Insulating guard round the battery terminals on a drone's power board, 58.8 V and 200 A peak.
- Datum: board centre, on its top face; x points to where the leads arrive.
- Two terminals, 16 × 16 and 12 high, at y ±13. With lug, washer and screw they reach 17.8.
- Each ring lug points along +x; its barrel is 8.4 across, with its axis 16.4 up.
- Two 7 mm silicone-covered leads come from one grommet at x 90.
- M3 threads lie under the board at x 51 and x -16, y 0. The board's rim is 58 from the centre.
- A flat lid closes the top. Free height above the board is 35.
- It must keep the poles apart, stop the lugs turning while they are tightened, and keep pull on the leads off the lugs.
- Vibration, damp, -10 to 45 °C. 2,000 a year.

With 200 A at the terminals, I want a flame-retardant insulator, so it is moulded in PA6-GF30 V0. It parts at its foot and draws straight up, with no slides.

Two cells with 2.4 mm walls stand round the terminals, and the wall between them separates the poles. They are 21.5 mm high, 3.7 mm above the screw heads. Each front wall has a notch 8.8 mm wide for the 8.4 mm barrel, which stops the lug turning.

A thin spine runs out to the screw at x 51 and carries a cross wall with two cradles, 8.5 mm to each side. They are cut so that each lead stands 0.6 mm above the top edge. The lid squeezes it by that much, and a pull stops there. The same two screws hold lid, guard and board, through 8 mm bosses. They go in first without the lid, while the lugs are tightened, since a loose guard can turn about 5° on the terminals. Then they come out, and go back in through the lid.

The model, in OpenSCAD:

```openscad
// Lug guard. Stands on the board, x along the leads: a cell for each terminal, a notch that keeps each lug from turning, and a cradle for each lead.

$fn = 96;
eps = 0.01;

M3_CLEAR = 3.4;
BOARD_SCREW_R = 51;
TERMINAL_OFF = 13;
TERMINAL_H = 12;
RING_LUG_BARREL = 8.4;
LUG_AXIS = RING_LUG_BARREL / 2 + 0.2;

// walls round and between the terminals
GUARD_BACK = -11.5;
GUARD_FRONT = 21;
GUARD_HALF = 24;
GUARD_H = 21.5;
GUARD_WALL = 2.4;
GUARD_SCREWS = [BOARD_SCREW_R, -16];
GUARD_BOSS = 8;

// the guard's lid presses both leads into cradles
CRADLE_OFF = 8.5;
CRADLE_HALF = 14.5;
CRADLE_T = 3.4;
LEAD_GRIP = 0.6;
LEAD_D = 7;  // 16 mm2 thin-wall silicone cable

DRAFT = 0.6;

front = GUARD_SCREWS[0];
back = GUARD_SCREWS[1];
wall = GUARD_WALL;

// A round boss or hole, d wide at z = 0; with draft it narrows on the way up.
// over lengthens it at both ends along the same slope.
module peg(x, y, d, draft, over = 0) {
    translate([x, y, -over])
        cylinder(h = GUARD_H + 2 * over,
                 r1 = d / 2 + over * tan(draft),
                 r2 = d / 2 - (GUARD_H + over) * tan(draft));
}

// A drafted block with rounded corners.
module rounded_block(x0, x1, y0, y1, radius, draft, over = 0) {
    hull()
        for (x = [x0 + radius, x1 - radius], y = [y0 + radius, y1 - radius])
            peg(x, y, 2 * radius, draft, over);
}

// A drafted block with sharp corners.
module rib(x0, x1, y0, y1, draft) {
    size = [x1 - x0, y1 - y0];
    inset = 2 * GUARD_H * tan(draft);
    translate([(x0 + x1) / 2, (y0 + y1) / 2, 0])
        linear_extrude(height = GUARD_H,
                       scale = [1 - inset / size[0], 1 - inset / size[1]])
            square(size, center = true);
}

// A round-bottomed notch along x, open and slightly flared at the top.
module notch(x, y, z, d) {
    translate([x, y, z])
        rotate([90, 0, 90])
            linear_extrude(height = 2 * (wall + 1), center = true)
                polygon(concat(
                    [for (i = [0 : $fn / 2]) let (a = 180 + i * 360 / $fn) d / 2 * [cos(a), sin(a)]],
                    [[d / 2 + 0.2, d], [-d / 2 - 0.2, d]]));
}

module both_sides() {
    children();
    mirror([0, 1, 0]) children();
}

difference() {
    union() {
        rounded_block(GUARD_BACK, GUARD_FRONT, -GUARD_HALF, GUARD_HALF, 3, DRAFT);
        rib(back, front, -wall / 2, wall / 2, DRAFT);
        rib(front - CRADLE_T / 2, front + CRADLE_T / 2, -CRADLE_HALF, CRADLE_HALF, DRAFT);
        for (x = GUARD_SCREWS)
            peg(x, 0, GUARD_BOSS, DRAFT);
    }

    both_sides() {
        rounded_block(GUARD_BACK + wall, GUARD_FRONT - wall, wall / 2, GUARD_HALF - wall, 1, -DRAFT, eps);
        notch(GUARD_FRONT, TERMINAL_OFF, TERMINAL_H + LUG_AXIS, RING_LUG_BARREL + 0.4);
        notch(front, CRADLE_OFF, GUARD_H + LEAD_GRIP - LEAD_D / 2, LEAD_D);
    }

    for (x = GUARD_SCREWS)
        peg(x, 0, M3_CLEAR, -DRAFT, eps);
}
```
